A mandolin's soundhole wants a flush decorative border. The hole is an oval, 70 mm across the instrument and 40 mm along it, with end arcs of 15.5 mm radius and flanks of 60 mm. It is cut in a spruce top 2.8 mm thick, whose groove will be routed to suit the border.

On the neck side, the fingerboard ends in a curve 6.5 mm outside the hole's edge. On the tail side, a dark pick guard will be cut back to meet the border. Stray pick strokes land on it, it is levelled with the top after gluing, and it sees seasonal damp. The wood left next to the hole must not be so narrow that it chips. Production is 300 instruments a year, one border each.

The space to work in is 6.5 mm between the hole's edge and the fingerboard. I put the ring from 4 to 6 mm outside the hole. That keeps a strip of spruce about 4 mm wide next to the edge, and 0.5 mm clear of the fingerboard.

The ring is therefore 2 mm wide, 82 x 52 mm outside and 78 x 48 mm inside. Both outlines are the hole's own four arcs, offset, so its width is the same all round.

It is cut in one piece from 0.8 mm acetate sheet. Acetate has no grain to break across at the tight ends and can be scraped level with the wood. At 0.8 mm the groove leaves 2 mm of the top's 2.8 mm thickness.

The part in CadQuery (millimetres):

```python
"""Soundhole ring.

x runs across the instrument and y toward the neck. The origin is on the centreline,
92 mm from the hole's centre toward the tail, and at half the ring's thickness.
"""

import math

import cadquery as cq

HOLE_Y, HOLE_L, HOLE_W, HOLE_END_R = 92, 70, 40, 15.5
RING_IN, RING_OUT = 4, 6  # from the soundhole's edge
INLAY_T = 0.8


def oval(grow=0):
    """The soundhole's four arcs, grown by this much."""
    x, sag = HOLE_L / 2 - HOLE_END_R, HOLE_W / 2 - HOLE_END_R
    angle = math.atan2(x * x - sag * sag, 2 * x * sag)
    meet_x = x + (HOLE_END_R + grow) * math.cos(angle)
    meet_y = (HOLE_END_R + grow) * math.sin(angle)
    end, side = HOLE_L / 2 + grow, HOLE_W / 2 + grow
    return (
        cq.Workplane("XY", origin=(0, HOLE_Y, -INLAY_T / 2))
        .moveTo(meet_x, meet_y)
        .threePointArc((0, side), (-meet_x, meet_y))
        .threePointArc((-end, 0), (-meet_x, -meet_y))
        .threePointArc((0, -side), (meet_x, -meet_y))
        .threePointArc((end, 0), (meet_x, meet_y))
        .close()
    )


shape = oval(RING_OUT).extrude(INLAY_T)
window = oval(RING_IN).extrude(INLAY_T)

result = shape.cut(window)
```
